Background: a double-acting piston in a 32 mm aluminium bore, with very little length to spare. Positions are from its front face.

- Length available: 9.5 mm, including an elastic stop ring that stands 1 mm out of each face.
- Stop rings: 3 mm thick, 22 mm across the foot, narrowing at 15° toward the cover. They must stay in by themselves.
- Two-way seal 32 × 24 × 2.2.
- Split guide band, 2.4 mm wide and 1.5 mm thick. It should lie as far back as possible, since the rod's other bearing is in front.
- Rod: 12 mm, edge broken 0.3 mm, seated from the front; its 8 mm spigot passes through and is riveted to a head 12 mm across and 1.8 mm high, which may not touch the rear cover.
- Loads: 724 N thrust, 3.2 kN blows, 107 N sideways on the band.
- 20,000 a year.

Taking off the two stop rings leaves 7.5 mm for the piston. The seal groove starts 0.9 mm behind the front face and the band groove follows after a 0.8 mm land, which puts the band's middle 5.45 mm back. The outside is 31.5 mm, so the band carries the piston and metal stays off the bore.

Each face has a pocket 2 mm deep, 22 mm across its floor and 21.2 mm at the neck. This undercut holds the stop ring, and the rear pocket also hides the rivet head. Between the pockets a 3.5 mm web is left for the rod. The rod's shoulder bears on about 43 mm², so the blow gives 75 MPa, well under the 240 MPa yield of 6061-T6. Apart from the lands, the thinnest wall is the 1.0 mm between the front pocket and the seal groove.

It is turned from bar: grooves, bore and rod seat in one chucking, the rear pocket in a second.

The model, in CadQuery:

```python
"""Piston. z = 0 is the front face."""

import math
import cadquery as cq

STROKE = 100
BODY_L = STROKE + 24.5
EDGE = 0.3  # broken edges
SQUARE = 44
RING_T = 1.5
RING_LIP = 2.7  # of the cylinder's body outside the groove of a cover's snap ring, never under the 2.6 of DIN 472
FLANGE_T = 3.3
COVER_DEPTH = RING_LIP + RING_T + FLANGE_T  # from the body's end to a cover's inner face, once the air has pushed it onto its snap ring
BUMPER_OD = 22
BUMPER_T = 3
BUMPER_TRAVEL = 1  # it stands this far out of the piston
DOVETAIL = 15
DOVETAIL_SLOPE = math.tan(math.radians(DOVETAIL))
POCKET_DEPTH, POCKET_LEAD = BUMPER_T - BUMPER_TRAVEL, 0.5
POCKET_NECK_D = BUMPER_OD - 2 * (POCKET_DEPTH - POCKET_LEAD) * DOVETAIL_SLOPE
PISTON_D = 31.5
PISTON_L = BODY_L - STROKE - 2 * (COVER_DEPTH + BUMPER_TRAVEL)
PISTON_EDGE = 0.2
FRONT_LAND, MIDDLE_LAND = 0.9, 0.8
SEAL_GROOVE_D, SEAL_GROOVE_W = 24, 2.5
BAND_GROOVE_D, BAND_GROOVE_W = 28.95, 2.5
SEAL_Z = -FRONT_LAND - SEAL_GROOVE_W / 2  # middles of the grooves, from the front face
BAND_Z = SEAL_Z - SEAL_GROOVE_W / 2 - MIDDLE_LAND - BAND_GROOVE_W / 2
PISTON_BORE = 8


def groove(root_d, width, z):
    """The cutter of an outside groove with its middle at z."""
    return (
        cq.Workplane("XY", origin=(0, 0, z - width / 2))
        .circle(SQUARE / 2)
        .circle(root_d / 2)
        .extrude(width)
    )


neck = POCKET_NECK_D / 2


def pocket(face, inward):
    """The cutter of a bumper's dovetailed pocket in the end face at this height."""
    floor = face + inward * POCKET_DEPTH
    return (
        cq.Workplane("XZ")
        .polyline([
            (0, face),
            (neck + POCKET_LEAD, face),
            (neck, face + inward * POCKET_LEAD),
            (BUMPER_OD / 2, floor),
            (0, floor),
        ])
        .close()
        .revolve(360, (0, 0, 0), (0, 1, 0))
    )


piston = (
    cq.Workplane("XY")
    .circle(PISTON_D / 2)
    .extrude(-PISTON_L)
    .edges("%CIRCLE")
    .chamfer(PISTON_EDGE)
    .cut(groove(SEAL_GROOVE_D, SEAL_GROOVE_W, SEAL_Z))
    .cut(groove(BAND_GROOVE_D, BAND_GROOVE_W, BAND_Z))
    .cut(pocket(0, -1))
    .cut(pocket(-PISTON_L, 1))
    .cut(cq.Workplane("XY").circle(PISTON_BORE / 2).extrude(-PISTON_L))
    .edges("%CIRCLE")
    .edges(cq.selectors.RadiusNthSelector(0))
    .chamfer(EDGE)
)

result = piston
```
